Between each pair of arms, a drone's two body plates need a spacer that also carries the edges of its upper and lower shells.

Measure from the body's centre line outward, with z = 0 at the shells' seam. The plates' inner faces lie at z = ±20, with M3 clearance holes at radius 126.5. The shells' inner faces stand at radius 137.9 at the seam and lean inward 3° above and below it. Each shell has an M3 clearance hole 8 mm from the seam, square to its wall. A rubber seam seal has a lip 1 mm thick inside the shells, from z = -0.9 to 3.5, which must stay free.

The loads are screw clamping, the light shells and knocks in handling. The body is washed daily. Quantity: 1,800 a year.

Four tapped holes, two slopes and a relief on a small block call for milling. The side outline is cut from 6061 in one setting, the piece is faced to 10 mm width, and the holes are tapped in a jig before anodising.

The post is 40 mm high and sets the plates' distance. Its outer face has two slopes of 3°, meeting at the seam, so each shell lies flat and its screw doesn't bend the wall. The shell holes run square to those slopes.

A round relief, 2 mm deep, crosses the face at the seam. It spans about z = -3.0 to 5.5 and leaves the seal's lip free.

The M3 holes in the ends are 9 mm deep and stop at z = ±11, about 2 mm short of the shell holes. The back stands at radius 122, which leaves 3 mm of metal behind the end threads.

CAD program (CadQuery, mm):

```python
"""Shell post. Spaces the plates, and carries both shells on faces that follow their draft."""

import math
import cadquery as cq

SHELL_PLAN = (147, 32, 139.5, 36)
SHELL_WALL = 1.6
SHELL_DRAFT = 3
SHELL_SCREW_Z = 8
POST_RELIEF = (12, 2, 1.3)
PLATE_GAP = 40
PLATE_IN = PLATE_GAP / 2
POST_R, POST_BACK, POST_W = 126.5, 122, 10
POST_FACE = SHELL_PLAN[2] - SHELL_WALL

DRAFT = math.tan(math.radians(SHELL_DRAFT))


def on_skirt(z):
    """A plane on a flat of the shell's outside, with its z square to the wall."""
    tilt = math.radians(math.copysign(SHELL_DRAFT, z))
    return cq.Plane(
        origin=(SHELL_PLAN[2] - abs(z) * DRAFT, 0, z),
        xDir=(0, 1, 0),
        normal=(math.cos(tilt), 0, math.sin(tilt)),
    )


POST_HOLE = 10

end = POST_FACE - PLATE_IN * DRAFT
post = (
    cq.Workplane("XZ")
    .polyline([(POST_BACK, -PLATE_IN), (end, -PLATE_IN), (POST_FACE, 0), (end, PLATE_IN), (POST_BACK, PLATE_IN)])
    .close()
    .extrude(POST_W / 2, both=True)
)

d, depth, height = POST_RELIEF
relief = (
    cq.Workplane("XZ")
    .center(POST_FACE - depth + d / 2, height)
    .circle(d / 2)
    .extrude(POST_W, both=True)
)
post = post.cut(relief)

for z in (-PLATE_IN, PLATE_IN):
    hole = (
        cq.Workplane("XY", origin=(POST_R, 0, z))
        .circle(3 / 2)
        .extrude(-math.copysign(POST_HOLE - 1, z))
    )
    post = post.cut(hole)  # M3

for z in (-SHELL_SCREW_Z, SHELL_SCREW_Z):
    hole = (
        cq.Workplane(on_skirt(z))
        .workplane(offset=-SHELL_WALL)
        .circle(1.5)
        .extrude(20, both=True)
    )
    post = post.cut(hole)  # M3

result = post
```
